A radio-controlled mower needs a wall between its electrics box and its hot, wet engine bay, 300 a year, which also ties the two side panels together against 280 N m of bending from either track. From the middle of the box floor (x right, z up), the panels' inner faces stand at x ±451, and the lid's underside lies at z 253 out to x ±186, then falls evenly to z 217.9 at the panels, with a foam seal that works at 4 mm thickness. The wall carries M40 cable glands at (±417, 108), (295, 60) and (−235, 36), a 22 mm isolator switch at (229, 66), and two 0.75 kg motor drivers centred on (±310, 153), each with four M5 screws on 126 × 66 mm.

The wall has to seal, carry the electrics and work as a web between the panels. A flat plate does all three, so I laser-cut it from DC01, 3 mm thick, and weld it to floor and panels; no bend is needed.

It is 902 mm wide. Its top follows the lid 4 mm below it: 249 mm high over the flat middle, and 214 mm at the panels. The foam then seals along the whole edge.

The panel's moment bends the plate in its own plane. At the end, where it is lowest, 280 N m on a section 3 × 214 mm gives 280,000 / 22,900 = 12 MPa, far below yield. But the ground's push on the tracks squeezes the wall's top edge, which only foam touches, and buckling there sets the thickness. A 2 mm plate would carry 18 MPa, yet with that edge free it buckles at about 0.85 × 190,000 × (2 / 214)² = 14 MPa. At 3 mm it buckles only at 32 MPa, 2.6 times what it carries. The third millimetre lies on the engine's side, so the box keeps its room; it overhangs the floor's front edge, and the weld fills that step.

All holes are cut with the outline: 40.2 mm for the glands, 22.3 mm for the isolator and 5.5 mm for the drivers' screws. The outer glands sit near half height, where bending stress is lowest.

The part in CadQuery (millimetres):

```python
"""Bulkhead, drawn flat: Y is the brief's z, and Z points to the rear.
The heights of glands, isolator and drivers are listed from the ground, 332 below the top of the box floor."""

import math
import cadquery as cq

SIDES = (1, -1)  # right, left
CLEAR = {3: 3.4, 4: 4.5, 5: 5.5, 6: 6.6, 8: 9, 10: 11, 12: 13.5, 20: 21}  # clearance holes
SHEET = 2
PLATE = 4


def cos(degrees):
    return math.cos(math.radians(degrees))


def tan(degrees):
    return math.tan(math.radians(degrees))


def corners_of(width, height):
    return [(a * width / 2, b * height / 2) for a, b in ((1, 1), (-1, 1), (-1, -1), (1, -1))]


BODY = 455  # half width over the side panels
INNER = BODY - PLATE
FLOOR = 330
BULKHEAD = 26
BULKHEAD_T = 3  # measured from the box's face toward the engine; at 2 the free top edge would buckle
LID_AT = (-173, 541)
LID_RISE = 13
LID_HALF, LID_FLAT, LID_CROWN = BODY + 0.5 + SHEET, 186, 35  # half width over the lid's rims, which hang outside the panels
LID_FALL = (INNER - LID_FLAT) * LID_CROWN / (LID_HALF - LID_FLAT)  # from the flat middle to the side panels
SEAL_GAP = 4
BOX_Z = FLOOR + SHEET
DRIVER_AT = (310, 485)
DRIVER_PITCH = (126, 66)
ISOLATOR_AT = (229, 398)
GLAND, GLANDS = 40, [(417, 440), (-417, 440), (295, 392), (-235, 368)]  # M40 x 1.5


def lid_z(y):
    """Height of the lid's flat middle."""
    return LID_AT[1] + (y - LID_AT[0]) * tan(LID_RISE)


def crowned(y, foot, gap=2):
    """Outline of a wall across the rear box, a gap under the lid."""
    top = lid_z(y) - SHEET - gap - foot
    side = top - LID_FALL / cos(LID_RISE)
    return [(-INNER, 0), (INNER, 0), (INNER, side), (LID_FLAT, top), (-LID_FLAT, top), (-INNER, side)]


def from_floor(points):
    """Points listed from the ground, measured from the top of the box floor."""
    return [(x, z - BOX_Z) for x, z in points]


drivers = [(s * DRIVER_AT[0] + x, DRIVER_AT[1] + z) for s in SIDES for x, z in corners_of(*DRIVER_PITCH)]

wall = (
    cq.Workplane("XY")
    .polyline(crowned(BULKHEAD, BOX_Z, SEAL_GAP))
    .close()
    .extrude(-BULKHEAD_T)
    .pushPoints(from_floor(GLANDS))
    .hole(GLAND + 0.2)
    .pushPoints(from_floor([ISOLATOR_AT]))
    .hole(22.3)
    .pushPoints(from_floor(drivers))
    .hole(CLEAR[5])
)

result = wall
```
